- One half of a clenched silver fist for a toy robot, on the side toward the body. The fist does not turn or grip.
- Datum: the centre of the forearm's end face, on the seam between the halves. Down is toward the fingers.
- The forearm closes round the wrist in two halves. Its end wall is 2 mm thick and rises by 1° away from the seam, for draft, with an opening 14.3 mm across the seam. From front to back it is 14.2 mm at its ends, and widens to 15 at the seam.
- The outer fist half has a 5.4 mm post with a 2.1 mm hole in its end, 1 mm behind the datum and 12 below. It ends 3 mm inboard of the seam.
- A child pulls on the fist with 70 N, 35 N for each half. It must neither come out nor twist.
- The thigh lies 20 mm inboard of the seam.
- Indoor toy, often dropped. 100,000 a year.

A hand that never moves can be held by shape alone. The wrist is a square neck, 7 mm from the seam on this half, which cannot twist in its opening. Above it a flange about 2.2 mm thick reaches 9 mm to front and back, so on each side it overlaps the end wall by 1.9 mm at its outer end and 1.6 at the seam. At 35 N its root sees 35 / (2 × 6.5 × 2.15) = 1.3 MPa in shear. Bending is the greater load: if the wall bears at the flange's edge, 2 mm out, the root sees 17.5 × 2 / (6.5 × 2.15² / 6) = 7.0 MPa, which is still far below the 40 MPa or so of ABS.

Along the arm the end wall sits between the flange and the fist's top. The flange stands 0.1 mm above the wall at its outer end, where the wall's draft brings them closest, and the fist 0.1 mm below the end face at the seam, so the hand slides by about 0.2 mm. With the flange 0.2 mm higher and the fist's top 0.9 lower, it would slide by 1.3 mm and rattle.

The half is injection moulded in ABS with 2 mm walls and sprayed silver. Four fingers, 5.4 mm wide at a 6.6 mm pitch, are drafted blocks on the shell, with a thumb in front. All of them lean in away from the seam, so the mould opens in one direction without slides. Solid fingers would make the section there 4 to 5 mm thick, and it would sink and show through the paint. So each finger has a pocket, 1.4 mm wide at the seam and open to the hollow of the fist, that leaves it 2 mm walls. A narrower groove in the pocket's floor does the same for the finger's middle joint. The outer half's designer is asked for the same top, flange and pockets, so that the halves match.

One well takes the screw into the outer half's post. It opens toward the body, out of sight. The fist is 15 mm deep and clears the thigh by 5.

The model, in CadQuery:

```python
"""Fist inner. The origin is the elbow's pivot, 66 mm above the brief's datum; +X points away from the body, +Y to the back and +Z up."""

import math
from itertools import combinations
import cadquery as cq

WALL = 2
PIN_DRAFT = math.tan(math.radians(0.6))  # bosses and wells
CLEAR_D = 2.9
BOSS_D, WELL_D, WELL_WALL, WELL_FLOOR, SPIGOT = 5.4, 5.8, 1.2, 1.8, 0.8
FIST_RIM = [(-11, -66.1), (11, -66.1), (14, -74), (13, -88), (-13, -88), (-14, -74)]  # its top lies 0.1 below the forearm's end face
FIST = [(0, FIST_RIM), (10, [(-10, -66.6), (10, -66.6), (13, -74), (12, -87), (-12, -87), (-13, -74)]), (15, [(-8, -72), (8, -72), (10, -84), (-10, -84)])]
FINGER_Y, FINGER_W, FINGER_END = (-9.9, -3.3, 3.3, 9.9), 5.4, -90
THUMB = [(0, [(-6, -69), (-16.5, -73), (-17, -81), (-6, -86)]), (11, [(-6.5, -70), (-15.5, -74), (-15.5, -80), (-6.5, -85)])]
FIST_SCREWS, WRIST_Z = [(1, -78, -3)], -66


def facet_planes(points):
    """The outward normal and distance of every facet of the convex hull."""
    planes = {}
    for a, b, c in combinations(points, 3):
        normal = (b - a).cross(c - a)
        if normal.Length > 1e-6:
            for way in (1, -1):
                n = normal * (way / normal.Length)
                d = n.dot(a)
                if all(n.dot(p) < d + 1e-7 for p in points):
                    planes[round(n.x, 6), round(n.y, 6), round(n.z, 6)] = (n, d)
    return list(planes.values())


def faceted(layers, grow=0):
    """The convex armour plate over the corners of its layers, each a depth from the seam and its (y, z) corners, with every facet but the first layer moved out by grow. A room (grow < 0) runs past the first layer."""
    points = [cq.Vector(-depth, y, z) for depth, ring in layers for y, z in ring]
    planes = [(n, d + (grow if n.x < 0.999999 else 0.5 * (grow < 0))) for n, d in facet_planes(points)]
    faces = []
    for n, d in planes:
        plane = cq.Plane(origin=n * d, normal=n)
        ring = [plane.toWorldCoords(p) for p in ((-999, -999), (999, -999), (999, 999), (-999, 999))]
        for m, e in planes:
            if m is n:
                continue
            out = [m.dot(p) - e for p in ring]
            kept = []
            for p, q, s, t in zip(ring, ring[1:] + ring[:1], out, out[1:] + out[:1]):
                if s <= 1e-8:
                    kept.append(p)
                if min(s, t) < -1e-8 and max(s, t) > 1e-8:
                    kept.append(p + (q - p) * (s / (s - t)))
            ring = kept
        ring = [p for p, q in zip(ring, ring[1:] + ring[:1]) if (q - p).Length > 1e-6]
        if len(ring) > 2:
            faces.append(cq.Face.makeFromWires(cq.Wire.makePolygon(ring, close=True)))
    return cq.Workplane(obj=cq.Solid.makeSolid(cq.Shell.makeShell(faces)))


def corners(u, v, inset=0):
    (u0, u1), (v0, v1) = u, v
    return [(u0 + inset, v0 + inset), (u1 - inset, v0 + inset), (u1 - inset, v1 - inset), (u0 + inset, v1 - inset)]


def rib(u, v, tip, root, draft=PIN_DRAFT):
    """A drafted block, or pocket, that measures u by v at its tip."""
    return faceted([(root, corners(u, v, -draft * abs(root - tip))), (tip, corners(u, v))])


def fist_form(grow=0):
    size = (-7, 7), (WRIST_Z - 7, WRIST_Z + 4.6)
    wrist = [(0, corners(*size)), (7, corners(*size, 0.15))]
    return faceted(FIST, grow).union(faceted(THUMB, grow)).union(faceted(wrist, grow))


def turned(profile, at):
    """A profile of (level, radius) turned about an axis along X."""
    return cq.Workplane("XY", origin=(0, *at)).polyline(profile).close().revolve(360, (0, 0, 0), (1, 0, 0))


def well_boss(at, level):
    tip, root = level + SPIGOT, level - 70
    r = WELL_D / 2 + WELL_WALL
    return turned([(tip, 0), (tip, r), (root, r + PIN_DRAFT * (tip - root)), (root, 0)], at)


def well(at, level):
    """The well for the head, the clear hole, and the recess in which the other half's boss locates."""
    profile = [(0, -SPIGOT), (BOSS_D / 2 + 0.3, -SPIGOT), (BOSS_D / 2 + 0.1, 0), (CLEAR_D / 2, 0), (CLEAR_D / 2, WELL_FLOOR), (WELL_D / 2, WELL_FLOOR), (WELL_D / 2 + 70 * PIN_DRAFT, WELL_FLOOR + 70), (0, WELL_FLOOR + 70)]
    return turned([(level - h, r) for r, h in profile], at)


def make_fist_inner():
    part = fist_form()
    room = fist_form(-WALL)
    for y in FINGER_Y:
        def finger(inset, z):
            return corners((y - FINGER_W / 2 + inset, y + FINGER_W / 2 - inset), z)

        layers = [(0, finger(0, (FINGER_END, -79))), (10.5, finger(0.2, (FINGER_END + 0.4, -79.3))), (14.5, finger(0.7, (FINGER_END + 4.5, -81)))]
        part = part.union(faceted(layers))
        # the finger's pocket, and the groove in its floor for the joint
        room = room.union(faceted(layers, -WALL)).union(rib((y - 0.4, y + 0.4), (FINGER_END - 0.8 + WALL, -86), 3, -1))
        # its middle joint
        part = part.union(faceted([(0, finger(0.3, (FINGER_END - 0.8, -86))), (4, finger(0.4, (FINGER_END - 0.7, -86.1))), (5, finger(0.9, (FINGER_END + 0.6, -86.2)))]))
    part = part.union(rib((-9, 9), (WRIST_Z + WALL + 0.25, WRIST_Z + 4.4), 6.5, 0))  # the flange that the forearm traps

    for *at, level in FIST_SCREWS:
        room = room.cut(well_boss(at, level))
    part = part.cut(room)
    for *at, level in FIST_SCREWS:
        part = part.cut(well(at, level))
    return part


result = make_fist_inner()
```
